One conductor in each breaker pole leads a short-circuit arc of up to 10 kA from the opened contact arm into the arc chute, and carries the overload bimetal so that a screw can tilt it. In millimetres from the rail's face / above its middle, the open arm's nose is at 20.5/10 to 11, the copper load strap offers a 9 mm wide top face at height 11.6 ending at 17.6, the chute's holders start at 2.85 and stand from -22 to -9 with the first steel plate at 3.65, and a case wall lies behind at 1.95. The bimetal, 6.8 mm wide, starts at 7/14.4 and runs forward carrying 30 A to the strap, while an M3 screw pushes forward from 5.4/23; ceramic walls 7.2 mm apart flank the arc's path above the chute, where the case is 15 mm wide, and 300,000 pieces a year are needed.

Both jobs fit on one bent strip, fixed to the load strap between its ends. Steel withstands the arc's root better than copper, which melts sooner, and it makes a firm bracket. The strip is 0.8 x 7 mm DC01, stamped and bent, with 8 µm of copper.

**Arc side.** The front bend stands 1 mm from the open arm's nose, so the arc can step across. The strip then slopes down between the ceramic walls with 0.1 mm each side, and runs straight down the chute 0.85 mm from the first plate. There it widens to 14.6 mm over 13 mm of height, which locates it in the case.

**Bimetal side.** About 4 mm of flat lies on the strap for brazing. Beyond it the strip rises to a shelf for the bimetal, 2 mm clear of the strap, so it can tilt. An upright tail meets the screw 9 mm above the shelf.

The 3 mm of steel between shelf and joint carries 30 A through 5.6 mm², losing under 0.1 W.

The model, in build123d:

```python
"""Arc runner."""

from build123d import *

PITCH = 17.8
WALL = 1.4
PLAY = 0.1
SIDE = PITCH / 2
ROOM = SIDE - WALL
BEND_R = 1.2
LUG_W = 2 * (ROOM - 2 * PLAY)
SHELF, TAIL = 14, 5.8  # past its joint with the load strap the runner is a free bracket, with a shelf for the bimetal and a tail for the screw
RUNNER = [(2.4, -22), (2.4, -4), (19.1, 9), (19.1, 12), (13, 12), (10.6, SHELF), (TAIL, SHELF), (TAIL, 25)]
RUNNER_T, RUNNER_W, RUNNER_R = 0.8, 7, 0.8
HOLDER_SIZE = (20, 13, 1.2)


def block(x0, x1, y0, y1, z0, z1, mode=Mode.ADD):
    low = Vector(min(x0, x1), min(y0, y1), min(z0, z1))
    add(Solid.make_box(abs(x1 - x0), abs(y1 - y0), abs(z1 - z0), Plane(low)), mode=mode)


def strip(path, thickness, width, radius=BEND_R):
    """A strip bent along its centre line."""
    with BuildSketch() as edge:
        with BuildLine():
            FilletPolyline(path, radius=radius + thickness / 2)
        trace(line_width=thickness)
    extrude(edge.sketch, width / 2, both=True)


with BuildPart() as runner:
    strip(RUNNER, RUNNER_T, RUNNER_W, RUNNER_R)
    (x, y0), t = RUNNER[0], RUNNER_T / 2
    block(x - t, x + t, y0, y0 + HOLDER_SIZE[1], -LUG_W / 2, LUG_W / 2)

result = runner.part
```
